One fork of a pallet stacker, without its nose. Lowered, it covers a leg with load rollers. Datum: heel face and fork top, lengths toward the tip.
- Width 170, to suit pallet openings; lowered top 90 above the floor.
- Leg: 144 wide, its top 14 below the lowered fork's.
- Rollers: 70 wide, 80 diameter, centred at 529 and 641. They can rock up to 5 below the fork top.
- Load: 6.9 kN spread over 1,200 from the heel. A beam 15 wide supports the middle from below as far as 475.
- That beam's plate rises through the fork top between -85 and -12. Cheeks hold the flanks from -67 to 0.
- A fixed mast rail ends at -95; the flanks need 25 of finger room.
- The nose joins at 990.

The fork has to cover a leg and still bend little, so it is a channel open downward: 170 wide, 60 deep, folded from 6 mm S355. Inside it leaves 7 mm on each side of the leg, and 8 above it.

The rocking rollers would strike the top, so it has a window of 76 x 192 over them. This is the weakest section, as the supporting beam has ended there. With 711 mm of load still ahead, the moment is 1.45 kNm on 10,300 mm³, or 140 MPa. The window's corners are rounded by 12.

The flanks start at -67, 28 from the rail. Only a tab of the top, 32 wide at its end, runs back to -85, with a slot for the upright plate. Window, slot and outline are cut flat by laser, then two bends with 10 mm inside radius finish the channel.

The model, in CadQuery:

```python
"""Fork. Its top is z = 0; y runs toward the tip from the truck's front end, so the heel face lies at y = 525."""

import cadquery as cq

PIVOT_Y = 1110
ROLLER_D = 80
ROLLER_W = 70
ROLLER_SPAN = 112
FORK_W, FORK_H, FORK_L, FORK_T, FORK_R, HEEL_Y = 170, 60, 1150, 6, 10, 525
FORK_ROOT, WEB_ROOT, WEB_TAB = 458, 440, 32
FORK_TIP = HEEL_Y + FORK_L
FORK_NOSE = 160
ROLLER_WINDOW = (ROLLER_W + 6, ROLLER_SPAN + ROLLER_D)  # under the lowered forks the load rollers rock up into it
UPRIGHT_T = 15
BACK_T = 12

BACK_Y = HEEL_Y - BACK_T


def make_fork():
    length = FORK_TIP - FORK_NOSE - FORK_ROOT
    base = cq.Workplane("XY", origin=(0, FORK_ROOT, -FORK_H))
    hollow = (
        base.box(FORK_W - 2 * FORK_T, length, FORK_H - FORK_T, centered=(True, False, False))
        .edges("|Y and >Z")
        .fillet(FORK_R)
    )
    channel = (
        base.box(FORK_W, length, FORK_H, centered=(True, False, False))
        .edges("|Y and >Z")
        .fillet(FORK_R + FORK_T)
        .cut(hollow)
    )

    tab_root = WEB_TAB / 2 + FORK_ROOT - WEB_ROOT
    tab = (
        cq.Workplane("XY")
        .polyline([(-tab_root, FORK_ROOT), (-WEB_TAB / 2, WEB_ROOT), (WEB_TAB / 2, WEB_ROOT), (tab_root, FORK_ROOT)])
        .close()
        .extrude(-FORK_T)
    )
    slot = cq.Workplane("XY", origin=(0, WEB_ROOT, -FORK_T)).box(
        UPRIGHT_T + 0.4, BACK_Y - WEB_ROOT, FORK_T, centered=(True, False, False)
    )
    window = (
        cq.Workplane("XY", origin=(0, PIVOT_Y, 0))
        .rect(*ROLLER_WINDOW)
        .extrude(-FORK_T)
        .edges("|Z")
        .fillet(12)
    )
    return channel.union(tab).cut(slot).cut(window)


result = make_fork()
```
